We need an 11 L petrol tank for the top of a survey drone, 400 a year. Origin: the frame's centre, on the tank's resting face; Y to the rear, Z up.

- The deck is 466 mm long. Its window, 202 x 212 mm, is centred at Y −14. A sponge trim on the window's edge, 7.5 mm high when free, must press on the tank and locate it. The floor below is at Z −54.
- Four clamps press down at Z 14, on 7 x 16 mm pads from X ±122 to ±129, at Y ±100.
- Screw cap: 132 mm outside, bore 123, thread 127.2 over its grooves, pitch 5, skirt 18.5 deep.
- Feed, return and vent use push-in bushings for 13.5 mm holes, at X −36, −14 and 24, above the fuel.
- A 25 mm mast foot stands at X 122, Y −212.

One gloved hand must carry it full, about 9 kg. Petrol swells some plastics.

HDPE stands petrol, and rotomoulding makes a hollow body with a looped handle in one piece, from a tool that 400 a year can pay for. The wall is 2.5 mm and the facets meet in 7 mm radii, so that the powder coats them evenly.

The body is 266 mm wide and 458 mm long, and its front corners are cut back past the mast. A sump of 190 x 200 mm drops 45 mm through the window. It adds about 1.6 L and locates the tank. The 6 mm gap all round squeezes the trim by 1.5 mm and leaves room for swelling.

Four recesses form the clamps' ledges. Their walls stand at X ±117, 5 mm inside the clamps' lips, again for growth. The handle's bar is 35 mm wide and 14 mm thick. A gloved hand needs an opening of about 115 x 45 mm. This one is 117 mm long and 45 mm high near the neck, at Y −90, and grows higher toward the front. For that the handle's front leg stands at Y −215, where the top rounds over into the nose. With the leg at Y −190 and the bar 17 mm lower, the opening would be only 92 mm long and 28 mm high near the neck.

The neck is 122 mm across, with a moulded 126 mm thread ridge. Its 104 mm mouth is routed out afterwards, and the three bushing holes are drilled on the slope behind it.

CAD program (CadQuery, mm):

```python
"""Tank."""

import math
import cadquery as cq

FRAME_Y = 233
STANDOFF_Y = (-100, -35, 35, 100)
TANK_WALL, TANK_R, TANK_BLEND, TANK_X, TANK_BELT, TANK_TOP = 2.5, 7, 2, 133, 24, 133
TANK_SIDE_Y, TANK_TOP_X, TANK_NOSE_X, TANK_REAR = 128, 88, 74, 225
TANK_FACETS = [
    [(TANK_X, 0, 0), (TANK_X, 100, 0), (TANK_X, 0, TANK_BELT)],
    [(TANK_X, 0, TANK_BELT), (TANK_X, 100, TANK_BELT), (TANK_TOP_X, 0, TANK_TOP)],
    [(TANK_TOP_X, 0, TANK_TOP), (TANK_X, -TANK_SIDE_Y, TANK_BELT + 4), (84, -212, 90)],
    [(TANK_TOP_X, 0, TANK_TOP), (TANK_X, TANK_SIDE_Y, TANK_BELT + 4), (84, 190, 66)],
    [(TANK_X, -TANK_SIDE_Y, 0), (TANK_X, -TANK_SIDE_Y, TANK_BELT), (TANK_NOSE_X, -FRAME_Y, 0)],
    [(TANK_X, -TANK_SIDE_Y, TANK_BELT), (84, -200, 90), (TANK_NOSE_X, -FRAME_Y, 8)],
    [(84, -204, 90), (55, -FRAME_Y, 60), (76, -231, 8)],
    [(TANK_X, TANK_SIDE_Y, 0), (TANK_X, TANK_SIDE_Y, TANK_BELT), (TANK_NOSE_X, TANK_REAR, 0)]]
TANK_SHOULDER, TANK_TAIL = (68, TANK_TOP), (195, 70)
TANK_PROFILE = [(-FRAME_Y, 0), (-FRAME_Y, 60), (-215, 91), (-182, 107), (-68, TANK_TOP), TANK_SHOULDER, TANK_TAIL, (TANK_REAR, 30), (TANK_REAR, 0)]
TANK_BROW = [(-62, 136), (-90, 115), (-164, 103), (-170, 96), (-222, 89)]  # across its top: room for the fingers, and a step down toward the handle's front leg
HANDLE_WIDTH, HANDLE_BAR, HANDLE_PROFILE = 35, 14, [(-70, 80), (-70, 173), (-215, 181), (-215, 80)]  # a gloved hand needs about 115 x 45 inside it
SUMP_WIDTH, SUMP_LENGTH, SUMP_Y, SUMP_DEPTH, SUMP_R = 190, 200, -14, 45, 12
NECK_D, NECK_TOP, MOUTH_D = 122, 157, 104
THREAD_D, THREAD_PITCH, THREAD_Z, THREAD_CREST, THREAD_FLANK = 126, 5, 141, 1.5, 15  # 0.6 of play all round and 1.5 of overlap
TANK_PORT_D = 13.5
TANK_PORT_X = (-36, -14, 24)
TANK_PORT_DOWN = 18
LEDGE_X, LEDGE_Z, LEDGE_WIDTH, LEDGE_R = 117, 14, 26, 3  # four ledges on which the clamps bear
CORNERS = [(-1, -1), (1, -1), (-1, 1), (1, 1)]


def tan(degrees):
    return math.tan(math.radians(degrees))


def thread_ridge(crest_d, crest, root_d, start, half_turns):
    """A right-hand ridge with a crest of that width; it begins on the -Y side, at the height given."""
    root = crest / 2 + (crest_d - root_d) / 2 * tan(THREAD_FLANK)
    half_turn = (
        cq.Workplane("XZ")
        .polyline([(root_d / 2, -root), (crest_d / 2, -crest / 2), (crest_d / 2, crest / 2), (root_d / 2, root)])
        .close()
        .sweep(cq.Wire.makeHelix(THREAD_PITCH, THREAD_PITCH / 2, crest_d / 2), isFrenet=True)
        .val()
    )
    return cq.Workplane().newObject([
        half_turn.moved(cq.Location((0, 0, start + k * THREAD_PITCH / 2), (0, 0, 1), 180 * k - 90))
        for k in range(half_turns)])


def handle_block(points, grow, radius, width):
    """A block across the tank with that side view, its two upper corners rounded."""
    outline = cq.Workplane("YZ", origin=(-width / 2, 0, 0)).polyline(points).close()
    if grow:
        outline = outline.offset2D(grow, "intersection")
    return outline.extrude(width).edges("|X").filter(lambda e: e.Center().z > TANK_TOP).fillet(radius)


def fillet_joint(body, before, tool, radius):
    """Round the edges of the body along which the surfaces of the two parts cross."""
    shells = tool.val().Shells() + before.val().Shells()

    def on_joint(edge):
        point = cq.Vertex.makeVertex(*edge.positionAt(0.5).toTuple())
        return all(point.distance(shell) < 0.01 for shell in shells)

    return body.edges().filter(on_joint).fillet(radius)


def tank_body(inset):
    """The tank's outside, or with inset the room inside it. Its underside is at Z = 0."""
    middle = cq.Vector(0, 0, TANK_TOP / 2)
    facets = [[(s * x, y, z) for x, y, z in facet] for facet in TANK_FACETS for s in (-1, 1)]
    facets += [[(0, *a), (0, *b), (1, *a)] for a, b in zip(TANK_PROFILE, TANK_PROFILE[1:] + TANK_PROFILE[:1])]
    core = cq.Workplane(origin=middle.toTuple()).box(600, 600, 600)
    for a, b, c in ([cq.Vector(*p) for p in facet] for facet in facets):
        normal = (b - a).cross(c - a).normalized()
        inward = normal if normal.dot(middle - a) > 0 else normal * -1
        plane = cq.Plane(origin=a + inward * TANK_R, normal=inward)
        core = core.intersect(cq.Workplane(plane).box(2000, 2000, 2000, centered=(True, True, False)))
    brow = (
        cq.Workplane("YZ", origin=(-TANK_X, 0, 0))
        .polyline(TANK_BROW[::-1] + [(TANK_BROW[0][0], 2 * TANK_TOP), (TANK_BROW[-1][0], 2 * TANK_TOP)])
        .close()
        .offset2D(TANK_R, "intersection")
        .extrude(2 * TANK_X)
    )
    rounded = core.cut(brow).solids().val().shell([], TANK_R - inset)
    body = cq.Workplane(obj=cq.Solid.makeSolid(rounded.outerShell()))

    opening = [(y, z - 2 * HANDLE_BAR * (z < TANK_TOP)) for y, z in HANDLE_PROFILE]
    handle = (
        handle_block(HANDLE_PROFILE, -inset, TANK_R + 1 - inset, HANDLE_WIDTH - 2 * inset)
        .cut(handle_block(opening, inset - HANDLE_BAR, TANK_R + inset, 2 * HANDLE_WIDTH))
        .edges()
        .filter(lambda e: abs(e.Center().x) > 1 and e.Center().z > HANDLE_PROFILE[0][1] + TANK_R)
        .fillet(TANK_R - 1 - inset)
    )
    sump = (
        cq.Workplane(origin=(0, SUMP_Y, inset - SUMP_DEPTH))
        .box(SUMP_WIDTH - 2 * inset, SUMP_LENGTH - 2 * inset, SUMP_DEPTH + 30, centered=(True, True, False))
        .edges()
        .fillet(SUMP_R - inset)
    )
    neck = (
        cq.Workplane(origin=(0, 0, NECK_TOP - inset - 50))
        .circle(NECK_D / 2 - inset)
        .extrude(50)
        .faces(">Z")
        .edges()
        .fillet(4 - inset)
    )
    recess = (
        cq.Workplane(origin=(LEDGE_X - inset, 0, LEDGE_Z - inset))
        .box(40, LEDGE_WIDTH + 2 * inset, 70, centered=(False, True, False))
        .edges()
        .fillet(LEDGE_R + inset)
    )

    for sx, sy in CORNERS:
        tool = recess.rotate((0, 0, 0), (0, 0, 1), 90 - 90 * sx).translate((0, sy * STANDOFF_Y[-1], 0))
        body = fillet_joint(body.cut(tool), body, tool, LEDGE_R - inset)
    for lump, blend in ((handle, TANK_BLEND), (neck, TANK_BLEND), (sump, 0)):
        before, body = body, body.union(lump)
        if blend + inset:
            body = fillet_joint(body, before, lump, blend + inset)
    if not inset:
        body = body.union(thread_ridge(THREAD_D, THREAD_CREST, NECK_D - 0.4, THREAD_Z, 4))
    return body


def tank_ports():
    """On the slope behind the neck, with Y down the slope."""
    slope = cq.Plane(
        origin=(0, *TANK_SHOULDER),
        xDir=(1, 0, 0),
        normal=(0, TANK_SHOULDER[1] - TANK_TAIL[1], TANK_TAIL[0] - TANK_SHOULDER[0]))
    return (
        cq.Workplane(slope)
        .pushPoints([(x, TANK_PORT_DOWN) for x in TANK_PORT_X])
        .cylinder(4 * TANK_WALL, TANK_PORT_D / 2)
    )


result = (
    tank_body(0)
    .cut(tank_body(TANK_WALL))
    .cut(cq.Workplane(origin=(0, 0, NECK_TOP)).cylinder(10, MOUTH_D / 2))
    .cut(tank_ports())
)
```
